- Turns on a robot's base and carries the upper arm's pivot, J2, with its motor. 600 a year.
- Datum: J2 axis at mid-width; x back, y right, z up, in mm.
- Below: J1 reducer ring, 170 across, axis at x 100, face at z −212, twelve M6 on a 158 circle. The fixed column ends at z −223.
- Left: J2 reducer on y −70, pilot 100, sixteen M6 on a 122 circle. The arm's drum, radius 93, turns inside y ±68. Its stop block, radii 90 to 108, y −68 to −83, needs a counterpart for 8.1 kN.
- Motor: 80 square, 140 long, 150 from J2 on a line 55° below rearward. Its plate lies on y −84, four M5 at 48 × 104.
- Right: a bearing plate on y 70. Six M6, 61 from the motor axis at −167, −127, −51, −19, 13 and 57°; 6 mm dowel at −3°.
- Covers: four M4 on the left, 3 and 150 along the motor line, ±69 across; four behind, on x 168 at y ±53, z −127 ±34.
- Peaks: 802 N m about J2, 459 about J1. Cables pass from J1's axis to the right.

The motor has to sit inside the part, with cables passing round it, so I want a hollow sand casting in A356, cored, with milled faces and seats.

The neck is a round of 90 mm radius over the J1 ring, with a 16 mm floor. From it a barrel with 8 mm walls wraps the motor. Its top is cut back to 96 mm from J2, which leaves the drum about 3 mm.

Only the left cheek is cast on, 14 mm thick, and its edges catch the stop block. The right side stays open so that the drum can enter, and ends in a flat face for the bearing plate. J2's peak puts 802 / 0.061 / 16 = 820 N on each reducer screw, which friction carries.

The J1 threads are drilled 12.2 mm deep with flat floors. That stops them about 1 mm short of the relief milled for the right plate. Windows in the back and the left cheek admit the motor and a fitter's hand.

The part in CadQuery (millimetres):

```python
"""Shoulder."""

import math
import cadquery as cq

SHOULDER_AHEAD, SHOULDER_HIGH = 100, 472
DRAFT, STOCK = 1, 2  # castings: draft from the parting at y = 0, and stock on machined faces
LEAD = 0.5  # lead-in chamfer of bores and spigots
CLEARANCE = {3: 3.4, 4: 4.5, 5: 5.5, 6: 6.6, 8: 9, 12: 13.5}
COUNTERBORE = {3: 6.5, 4: 8, 5: 10, 6: 11}
J1_OUTER, J1_HIGH, J1_BOSS, J1_OUTER_CIRCLE, J1_SCREW = 170, 30, 130, 158, 6
J2_INNER, J2_SPIGOT, J2_INNER_CIRCLE, J2_SCREW = 140, 100, 122, 6
INNER_SCREWS, OUTER_SCREWS = 16, 12  # by friction they hold 1.4 times the peak torque
COLUMN_R = 90
DECK_TOP = 230
LARGE_PLATE_SCREWS = (24, 52)
SHOULDER_LOBE, SHOULDER_PITCH, SHOULDER_WAIST, SHOULDER_SLANT = 75, 150, 140, -55
SHOULDER_IN = 70
SHOULDER_OUT = 84
SHOULDER_COVER_SCREWS = [(a, b) for a in (3, 150) for b in (-69, 69)]
NECK_LOW, NECK_TOP, NECK_FLOOR, SHOULDER_BACK, DRUM_ROOM = -221, -147, -196, 168, 96
CENTRE_COVER = (86, 124, 10, -127)  # high, wide, deep, its middle


def polar(r, degrees, about=(0, 0)):
    return about[0] + r * math.cos(math.radians(degrees)), about[1] + r * math.sin(math.radians(degrees))


def corners(a, b, about=(0, 0)):
    return [(about[0] + i * a, about[1] + j * b) for i in (-1, 1) for j in (-1, 1)]


def outline(*points):
    """A polygon; a third number is that corner's radius."""
    sketch = cq.Sketch().polygon([p[:2] for p in points + points[:1]])
    for p in points:
        if len(p) > 2:
            corner = cq.selectors.NearestToPointSelector((p[0], p[1], 0))
            sketch = sketch.vertices(corner).fillet(p[2]).reset()
    return sketch


def block(x0, x1, y0, y1, z0, z1):
    return cq.Workplane("XY").box(x1 - x0, y1 - y0, z1 - z0, centered=False).translate((x0, y0, z0))


def side(y):
    """The side view at that y, looking along +y."""
    return cq.Workplane("XZ", origin=(0, y, 0))


def on_shoulder(y):
    """The side view at that y, its x along the line from J2 to its motor."""
    a, b = polar(1, SHOULDER_SLANT)
    return cq.Workplane(cq.Plane(origin=(0, y, 0), xDir=(a, 0, b), normal=(0, -1, 0)))


def kidney(grow, y0, y1, taper=0):
    """Two lobes along the slant, joined by hollow arcs."""
    r, pitch, waist = SHOULDER_LOBE + grow, SHOULDER_PITCH, SHOULDER_WAIST - grow
    half = math.sqrt((r + waist) ** 2 - (pitch / 2) ** 2)
    a, b = pitch / 2 * r / (r + waist), half * r / (r + waist)
    return (
        on_shoulder(y0)
        .moveTo(a, b)
        .threePointArc((-r, 0), (a, -b))
        .threePointArc((pitch / 2, waist - half), (pitch - a, -b))
        .threePointArc((pitch + r, 0), (pitch - a, b))
        .threePointArc((pitch / 2, half - waist), (a, b))
        .close()
        .extrude(y0 - y1, taper=taper)
    )


J2_MOTOR = polar(SHOULDER_PITCH, SHOULDER_SLANT)
J1_AXIS = (SHOULDER_AHEAD, 0)
J1_SEAT = DECK_TOP + J1_HIGH - SHOULDER_HIGH
SHOULDER_CHEEK_SCREWS = [polar(61, SHOULDER_SLANT + a, J2_MOTOR) for a in (-112, -72, 4, 36, 68, 112)]
SHOULDER_DOWELS = [polar(61, SHOULDER_SLANT + 52, J2_MOTOR)]


def barrel(wall, y0, y1):
    """The motor housing between the cheeks, without draft."""
    back = SHOULDER_BACK + (STOCK + 1.2 if not wall else -wall - 2)
    case = outline((3 + wall * 1.3, -134, 2), (42 + wall / 2, -182 + wall), (back, -182 + wall), (back, -80 - wall, 6), (100, -58 - wall), (34 + wall, -80 - wall / 2))
    lowest = polar(DRUM_ROOM + wall, SHOULDER_SLANT)  # the drum's flanks come down on these two slopes
    drum = outline(polar(200, 38, lowest), (*lowest, 60), polar(200, 211, lowest), (-100, 100))
    return (
        side(y0)
        .pushPoints([J2_MOTOR])
        .circle(SHOULDER_LOBE + 1.2 - wall)
        .extrude(y0 - y1)
        .union(side(y0).placeSketch(case).extrude(y0 - y1))
        .cut(side(y0).placeSketch(drum).extrude(y0 - y1))
    )


def shoulder_body():
    neck = (
        cq.Workplane("XZ", origin=(*J1_AXIS, 0))
        .polyline([(0, NECK_LOW - 8), (COLUMN_R, NECK_LOW - 8), (COLUMN_R, NECK_TOP - 4), (0, NECK_TOP + 8)])
        .close()
        .revolve(360, (0, 0, 0), (0, 1, 0))
        .edges("%CIRCLE")
        .edges(">Z")
        .fillet(8)
    )
    # lug on the front of the neck
    lug = (
        side(0)
        .polyline([(-5, NECK_LOW - 8), (18, NECK_LOW - 8), (18, -166), (9, -170), (-5, -193)])
        .close()
        .extrude(11, taper=DRAFT)
        .mirror("XZ", union=True)
    )
    housing = (
        barrel(0, 0, -SHOULDER_IN)
        .faces(">Y")
        .wires()
        .toPending()
        .extrude(SHOULDER_IN + STOCK, combine=False, taper=DRAFT)
        .mirror("XZ", union=True)
    )
    return (
        neck.union(lug)
        .union(housing)
        .union(kidney(0.3, -SHOULDER_IN - 1.5, -SHOULDER_OUT - STOCK, DRAFT))
        .union(side(-SHOULDER_IN + STOCK).circle(J2_INNER / 2 + 2).extrude(STOCK + 2))
    )


def shoulder_room():
    """What the cores leave open."""
    floor = (
        cq.Workplane("XY", origin=(*J1_AXIS, NECK_FLOOR))
        .circle(COLUMN_R - 9)
        .extrude(-170 - NECK_FLOOR)
        .intersect(block(0, SHOULDER_BACK - 6, -SHOULDER_IN + 1, SHOULDER_IN - 15, NECK_FLOOR - 1, -169))
    )
    j1_boss = cq.Workplane("XY", origin=(*J1_AXIS, NECK_LOW - 25)).circle(J1_BOSS / 2 + 3).extrude(NECK_FLOOR + 1 - NECK_LOW + 25)
    j2_window = (
        on_shoulder(-SHOULDER_IN + 1)
        .center(SHOULDER_PITCH + 1, 0)
        .rect(88, 84)
        .extrude(SHOULDER_OUT + 25 - SHOULDER_IN + 1)
        .edges("|Y")
        .fillet(7)
    )
    cheek_window = (
        block(J2_MOTOR[0] - 20, J2_MOTOR[0] + 20, SHOULDER_IN - 16, SHOULDER_IN + 25, J2_MOTOR[1] - 63, J2_MOTOR[1])
        .edges("|Y")
        .fillet(12)
        .union(side(SHOULDER_IN - 16).pushPoints([J2_MOTOR]).circle(45).extrude(-41))
    )
    back_window = (
        block(SHOULDER_BACK - 20, SHOULDER_BACK + 45, -44, 44, CENTRE_COVER[3] - 28, CENTRE_COVER[3] + 28)
        .edges("|X")
        .fillet(10)
    )
    return (
        barrel(8, 6 - SHOULDER_IN, SHOULDER_IN - 14)
        .union(barrel(8, -SHOULDER_IN, 0).intersect(kidney(-6, -SHOULDER_IN, 0)))
        .union(floor)
        .union(j1_boss)
        .union(j2_window)
        .union(cheek_window)
        .union(back_window)
    )


BACK_RELIEF = CENTRE_COVER[3] - CENTRE_COVER[0] / 2 - 2


def make_shoulder():
    # a bore with its lead-in
    j1_seat = (
        cq.Workplane("XZ", origin=(*J1_AXIS, 0))
        .polyline([(0, NECK_LOW), (J1_OUTER / 2 + LEAD, NECK_LOW), (J1_OUTER / 2, NECK_LOW + LEAD), (J1_OUTER / 2, J1_SEAT), (0, J1_SEAT)])
        .close()
        .revolve(360, (0, 0, 0), (0, 1, 0))
    )
    shoulder = (
        shoulder_body()
        .cut(shoulder_room())
        .cut(block(-100, 300, -200, 200, NECK_LOW - 20, NECK_LOW))
        .cut(j1_seat)
        .cut(kidney(1, -SHOULDER_OUT, -100).union(block(-20, 200, -100, -SHOULDER_OUT, -160, -40)))
        .cut(kidney(1, SHOULDER_IN, 100).union(block(-20, 200, SHOULDER_IN, 100, -185, -40)))
        .cut(side(-SHOULDER_IN + 5).circle(J2_INNER / 2 + 6).extrude(5))
        .cut(side(-SHOULDER_IN).circle(J2_SPIGOT / 2).extrude(SHOULDER_OUT - SHOULDER_IN))
        .cut(block(SHOULDER_BACK, 220, -100, 100, BACK_RELIEF, 0))
    )

    # J1: their flat floors stop short of the right cheek's relief
    j1_face = cq.Workplane(cq.Plane(origin=(*J1_AXIS, J1_SEAT), xDir=(1, 0, 0), normal=(0, 0, -1)))
    shoulder = (
        shoulder.copyWorkplane(j1_face)
        .polarArray(J1_OUTER_CIRCLE / 2, 180 / OUTER_SCREWS, 360, OUTER_SCREWS)
        .hole(J1_SCREW, 12.2)
    )

    # J2
    shoulder = (
        shoulder.copyWorkplane(on_shoulder(-SHOULDER_OUT))
        .polarArray(J2_INNER_CIRCLE / 2, 180 / INNER_SCREWS, 360, INNER_SCREWS)
        .cboreHole(CLEARANCE[J2_SCREW], COUNTERBORE[J2_SCREW], 6, SHOULDER_OUT - SHOULDER_IN + 0.5)
    )

    # motor
    shoulder = (
        shoulder.copyWorkplane(on_shoulder(-SHOULDER_OUT))
        .pushPoints(corners(*LARGE_PLATE_SCREWS, (SHOULDER_PITCH, 0)))
        .hole(5, 12)
    )

    # cover
    shoulder = shoulder.copyWorkplane(on_shoulder(-SHOULDER_OUT)).pushPoints(SHOULDER_COVER_SCREWS).hole(4, 10)

    # cheek and dowels
    cheek = cq.Workplane("ZX", origin=(0, SHOULDER_IN, 0))
    shoulder = shoulder.copyWorkplane(cheek).pushPoints([(z, x) for x, z in SHOULDER_CHEEK_SCREWS]).hole(6, 13)
    shoulder = shoulder.copyWorkplane(cheek).pushPoints([(z, x) for x, z in SHOULDER_DOWELS]).hole(6, 8)

    # centre cover
    return (
        shoulder.copyWorkplane(cq.Workplane("YZ", origin=(SHOULDER_BACK, 0, CENTRE_COVER[3])))
        .pushPoints(corners(CENTRE_COVER[1] / 2 - 9, CENTRE_COVER[0] / 2 - 9))
        .hole(4, 9)
    )


result = make_shoulder()
```
